This piece closes the top of a small satellite's propellant tank, gathers the vapour and carries the structure above. Datum: centre of the tank's top face, z up.

- The tank is 100 mm square, with a wire groove 2 mm deep in the middle of each side, 15 wide at its mouth and 9 at its floor. A flat ribbon of wires comes up the +y groove and bends inward over the lid.
- Vapour leaves by four 18 x 18 windows at (±28.5, ±28.5) and four 18 x 10 windows 28.5 out on the axes. Lead it to a 22.4 mm chamber at the centre.
- Worst pressure is 15 bar.
- Tank screw holes: 2.9 mm screws at (±13, ±13), (±13, ±35), (±35, ±13); 2.2 mm screws at (±46.3, ±46.3), (±13, ±46.3), (±46.3, ±13).
- The next piece has four seats, 7 deep, at (±26, ±26), held by M3 screws. Three are slots 7.9 wide and 0.8 longer toward the axis; the one at (26, -26) is round, 8.7 across. It leaves 12 mm of height.
- Antenna tapes sweep 1.5 mm above the lid near its rim.
- Hold a relief valve, 5.5 x 13, and a sensor with a 3 mm stub at the centre.
- One a year.

Shallow channels below and posts above, for a single piece, point to sintering. The lid is PA12, laid flat and sealed with epoxy.

It is 4.5 mm thick. Pockets and channels 0.9 mm deep join all eight windows to the centre, which leaves 3.6 mm of roof. Over a 19 mm corner pocket, 15 bar bends that roof to 0.308 x 1.5 x (19 / 3.6)² = 13 MPa.

A groove 2.7 wide and 1.5 deep takes a 2 mm cord, squeezed by 25%, inside the rim screws. The other twelve screws pass through the lid inside the cord, which can't seal their holes, so the lid is also bonded to the tank with epoxy and those screws are potted in it. If vapour reached the cord all round, it would lift the lid with 84.6² x 1.5 = 10.7 kN, or about 450 N for each of 24 screws. The rim heads are sunk 1.9 mm so that the tapes pass over them.

Four posts, 7.5 mm across and 7 high, take M3 inserts. The relief valve sits in a boss from below, against a 1.3 mm lip, so pressure pushes it home.

CAD program (build123d, mm):

```python
"""Tank lid."""

from build123d import *

SIDE = 100
RAIL_R = 1
HALF = SIDE / 2
PLAY = 0.2  # between sintered pieces
BOND = 0.1  # on the diameter of the relief valve's seat, and on the radius of the sensor's
TAPPING_CLEAR = 3.2
COVER_NOTCH = 2.5
GROOVE_W, GROOVE_FLOOR, GROOVE_D = 15, 9, 2
WEB_AT = 13
WINDOW_AT = 28.5
WINDOW_LONG = 18
WINDOW_SHORT = 10
CHAMBER_D = 22.4
SENSOR_STUB = 3
RELIEF_X, RELIEF_D, RELIEF_L, RELIEF_BOSS, RELIEF_VENT, RELIEF_LIP = -18, 5.5, 13, 10, 3, 1.3
TIE_AT = 35
CROSSINGS = [(a * WEB_AT, b * WEB_AT) for a in (1, -1) for b in (1, -1)]
TIES = [(a * u, b * v) for u, v in ((WEB_AT, TIE_AT), (TIE_AT, WEB_AT)) for a in (1, -1) for b in (1, -1)]
LID_SCREWS = CROSSINGS + TIES
RIM_AT = 46.3
RIM_HEAD_D = 4.6
RIM_SINK = 1.9
RIM_SCREWS = [(a * u, b * v) for u, v in ((RIM_AT, RIM_AT), (WEB_AT, RIM_AT), (RIM_AT, WEB_AT)) for a in (1, -1) for b in (1, -1)]
LID_T, PLENUM_D, CHANNEL_W, CHANNEL_AT = 4.5, 0.9, 3, 24
CORD_AT = 42.3
CORD_R = 6
CORD_GROOVE_W = 2.7
CORD_GROOVE_D = 1.5
STUD_AT, STUD_D, STUD_H = 26, 7.5, 7  # the four posts that carry the bus
STUDS = [(a * STUD_AT, b * STUD_AT) for a in (1, -1) for b in (1, -1)]
ABOVE = (Align.CENTER, Align.CENTER, Align.MIN)


def wire_grooves():
    """The wire way down the middle of each face of tank and lid."""
    with BuildSketch() as sketch:
        with PolarLocations(HALF, 4):
            Polygon((0, -GROOVE_W / 2), (1, -GROOVE_W / 2), (1, GROOVE_W / 2), (0, GROOVE_W / 2), (-GROOVE_D, GROOVE_FLOOR / 2), (-GROOVE_D, -GROOVE_FLOOR / 2), align=None)
    return sketch.sketch


def windows(more):
    """The eight vapour windows, larger by so much all round."""
    with BuildSketch() as sketch:
        with GridLocations(2 * WINDOW_AT, 2 * WINDOW_AT, 2, 2):
            Rectangle(WINDOW_LONG + 2 * more, WINDOW_LONG + 2 * more)
        with PolarLocations(WINDOW_AT, 4):
            Rectangle(WINDOW_LONG + 2 * more, WINDOW_SHORT + 2 * more)
    return sketch.sketch


def cord_path(more):
    return RectangleRounded(2 * (CORD_AT + more), 2 * (CORD_AT + more), CORD_R + more, mode=Mode.PRIVATE)


with BuildPart() as lid:
    with BuildSketch():
        RectangleRounded(SIDE, SIDE, RAIL_R)
        add(wire_grooves(), mode=Mode.SUBTRACT)
    extrude(amount=LID_T)
    with BuildSketch(Plane.YZ):  # the ribbon bends over this ramp
        Polygon((HALF - GROOVE_D - 2, LID_T), (HALF - GROOVE_D, LID_T - 2), (HALF - GROOVE_D, LID_T), align=None)
    extrude(amount=GROOVE_FLOOR / 2, both=True, mode=Mode.SUBTRACT)
    with BuildSketch():  # pilot in the vapour chamber
        Circle(CHAMBER_D / 2 - PLAY)
    extrude(amount=-2, taper=10)
    with BuildSketch(Plane.XY.offset(PLENUM_D)):  # pockets and channels that lead the vapour to the centre
        add(windows(0.5))
        Rectangle(2 * WINDOW_AT, CHANNEL_W)
        Rectangle(CHANNEL_W, 2 * WINDOW_AT)
        Circle(CHAMBER_D / 2 - 3)
        with PolarLocations(CHANNEL_AT, 4):
            Rectangle(CHANNEL_W, 2 * WINDOW_AT)
    extrude(amount=-LID_T, mode=Mode.SUBTRACT)
    with BuildSketch():  # groove of the seal, inside the rim's screws
        add(cord_path(CORD_GROOVE_W / 2))
        add(cord_path(-CORD_GROOVE_W / 2), mode=Mode.SUBTRACT)
    extrude(amount=CORD_GROOVE_D, mode=Mode.SUBTRACT)
    with Locations(*[(x, y, LID_T) for x, y in STUDS]):
        Cylinder(STUD_D / 2, STUD_H, align=ABOVE)
    chamfer(lid.edges().group_by(Axis.Z)[-1], 0.5)
    with Locations(*[(x, y, LID_T + STUD_H) for x, y in STUDS]):
        Hole(2, STUD_H - 0.3)
    with Locations((RELIEF_X, 0, PLENUM_D)):  # the pressure holds the relief valve against a lip
        Cylinder(RELIEF_BOSS / 2, RELIEF_L + RELIEF_LIP, align=ABOVE)
    with Locations((RELIEF_X, 0)):
        Cylinder((RELIEF_D + BOND) / 2, PLENUM_D + RELIEF_L, align=ABOVE, mode=Mode.SUBTRACT)
        Hole(RELIEF_VENT / 2)
    with Locations(*[(x, y, LID_T) for x, y in LID_SCREWS]):
        Hole(TAPPING_CLEAR / 2, LID_T)
    with Locations(*[(x, y, LID_T) for x, y in RIM_SCREWS]):  # sunk below the tapes
        CounterBoreHole(COVER_NOTCH / 2, RIM_HEAD_D / 2, RIM_SINK, LID_T)
    with Locations((0, 0, LID_T)):
        Hole(SENSOR_STUB / 2 + BOND, LID_T)

result = lid.part
```
